Two sleeved cable bundles come in low through a robot's base, turn upward on a 120 mm radius and rise through the hollow swivel joint. A fixed ring must lead them in without a sharp edge while they twist by 178° each way. It mounts from below on the base's flat ceiling, the datum, round a 160 mm hole, on three M6 threads on a 182 mm circle. Above it a liner with a 91 mm bore turns with the arm; its lower end is 25 mm over the ceiling, and the reducer's face is at 32 mm. The place is dry but dusty, and 400 are needed a year.

Cables rub here on every swing, so I want a smooth material that spares their sheaths: acetal, turned from tube and drilled in a jig. A mould for 400 a year would hardly pay for so thick a ring.

The bore is 89 mm, 1 mm smaller in radius than the turning liner above, so the bundles do not catch on the liner's edge. The ring's nose rises 23 mm into the ceiling hole and stops 2 mm short of the liner. Below, the mouth opens in a bell of 32 mm radius, which takes the bundles as they come round their bend. The nose's upper edge is rounded too.

A flange 204 mm across and 7 mm thick lies on the ceiling. Acetal creeps under small screw heads, so the three screws get washers 22 mm wide.

CAD program (FreeCAD, mm):

```python
"""Cable guide."""

import math
import FreeCAD as App
import Part
from FreeCAD import Vector

CLEAR = {3: 3.4, 4: 4.5, 5: 5.5, 6: 6.6, 8: 9, 10: 11, 12: 13.5, 16: 17.5, 20: 22}
CEILING_Z = 143
CABLE_BORE = 91
GUIDE_T = 16
GUIDE_GRIP = 7


def polar(radius, angle):
    return radius * math.cos(math.radians(angle)), radius * math.sin(math.radians(angle))


def circle_of(z, pcd, count, first):
    return [Vector(*polar(pcd / 2, first + 360 * k / count), z) for k in range(count)]


def at(radius, height):
    """The point of the profile at a radius and a height above the ceiling face."""
    return Vector(radius, 0, CEILING_Z + height)


def corner_arc(start, centre, radius, angle, end):
    """A rounded corner of the profile, with its middle at the given angle."""
    x, z = polar(radius, angle)
    return Part.Arc(start, centre + Vector(x, 0, z), end).toShape()


CABLE_R = CABLE_BORE / 2
BORE_R = CABLE_R - 1
TOP = 23
MOUTH_R = 32
EDGE_R = 3

outside = Part.makePolygon([
    at(BORE_R + MOUTH_R, -GUIDE_T),
    at(78.5, -GUIDE_T),
    at(79.5, 1 - GUIDE_T),
    at(79.5, -GUIDE_GRIP),
    at(101, -GUIDE_GRIP),
    at(102, 1 - GUIDE_GRIP),
    at(102, 0),
    at(78, 0),
    at(78, 4),
    at(58, TOP),
    at(BORE_R + EDGE_R, TOP),
])
inside = [
    corner_arc(at(BORE_R + EDGE_R, TOP), at(BORE_R + EDGE_R, TOP - EDGE_R), EDGE_R, 135, at(BORE_R, TOP - EDGE_R)),
    Part.LineSegment(at(BORE_R, TOP - EDGE_R), at(BORE_R, MOUTH_R - GUIDE_T)).toShape(),
    corner_arc(at(BORE_R, MOUTH_R - GUIDE_T), at(BORE_R + MOUTH_R, MOUTH_R - GUIDE_T), MOUTH_R, 225, at(BORE_R + MOUTH_R, -GUIDE_T)),
]
profile = Part.Face(Part.Wire(outside.Edges + inside))
guide = profile.revolve(Vector(0, 0, 0), Vector(0, 0, 1), 360)

GUIDE_HOLES = circle_of(CEILING_Z - GUIDE_GRIP, 182, 3, 30)
holes = [Part.makeCylinder(CLEAR[6] / 2, GUIDE_GRIP, p) for p in GUIDE_HOLES]

result = guide.cut(holes)
Part.show(result)
```
